An inspection opening in the upright side of a robot's turret needs sealing under its flat cover. It lies within a rectangle of 59 × 60 mm with 4 mm corners. Coolant splashes it, and the arm must meet IP67.

Measured from that rectangle's centre, a recess 1.6 mm deep surrounds it, 68 × 69 mm outside with 8.5 mm corners. The cover is 4 mm aluminium. Four countersunk M4 screws hold it at ±38 and ±28 mm, outside the recess, and pull it down until it bears on metal. The cover comes off after a collision and goes back on, so the seal should stay in place meanwhile and be cheap to replace. We need 1,200 a year.

Since the cover bears on metal, the recess alone sets the squeeze. I take soft nitrile sheet of 40 Shore A, 2 mm thick: closed to 1.6 mm, it is squeezed by 20%. Soft rubber keeps the 4 mm cover from bowing between screws that are 76 mm apart.

The piece is a plain frame, cut from sheet with a steel-rule die. Outside it measures 67.6 × 68.6 mm, which leaves 0.2 mm to the recess wall, so that it drops in. That play doesn't hold it: the recess stands upright, and with the cover off a loose, limp frame can fall out. So I have it stuck to the recess floor, on that side only, with a thin film of contact adhesive all round. A film of 0.05 mm raises the squeeze only to 22.5%, and a worn frame peels off. Inside it is 60 × 61 mm, at least 0.5 mm back from the opening's edge. The band is 3.8 mm wide. When squeezed it spreads toward the open side and isn't locked in. The screws pass outside it, so it needs no holes.

The model, in FreeCAD, is the frame as cut; the adhesive is put on at fitting and isn't drawn:

```python
"""Stop gasket."""

import FreeCAD as App
import Part
from FreeCAD import Vector

GASKET = 2
GASKET_BAND = 4.5

STOP_WINDOW = (59, 60, 4)


def oblong(length, width, r):
    box = Part.makeBox(length, width, GASKET, Vector(-length / 2, -width / 2, 0))
    corners = [e for e in box.Edges if e.BoundBox.ZLength > GASKET / 2]
    return box.makeFillet(r, corners)


def grown(window, by):
    length, width, r = window
    return length + 2 * by, width + 2 * by, r + by


# Stuck to the recess floor with a thin film of contact adhesive, on that side only
result = oblong(*grown(STOP_WINDOW, GASKET_BAND - 0.2)).cut(oblong(*grown(STOP_WINDOW, 0.5)))
Part.show(result)
```
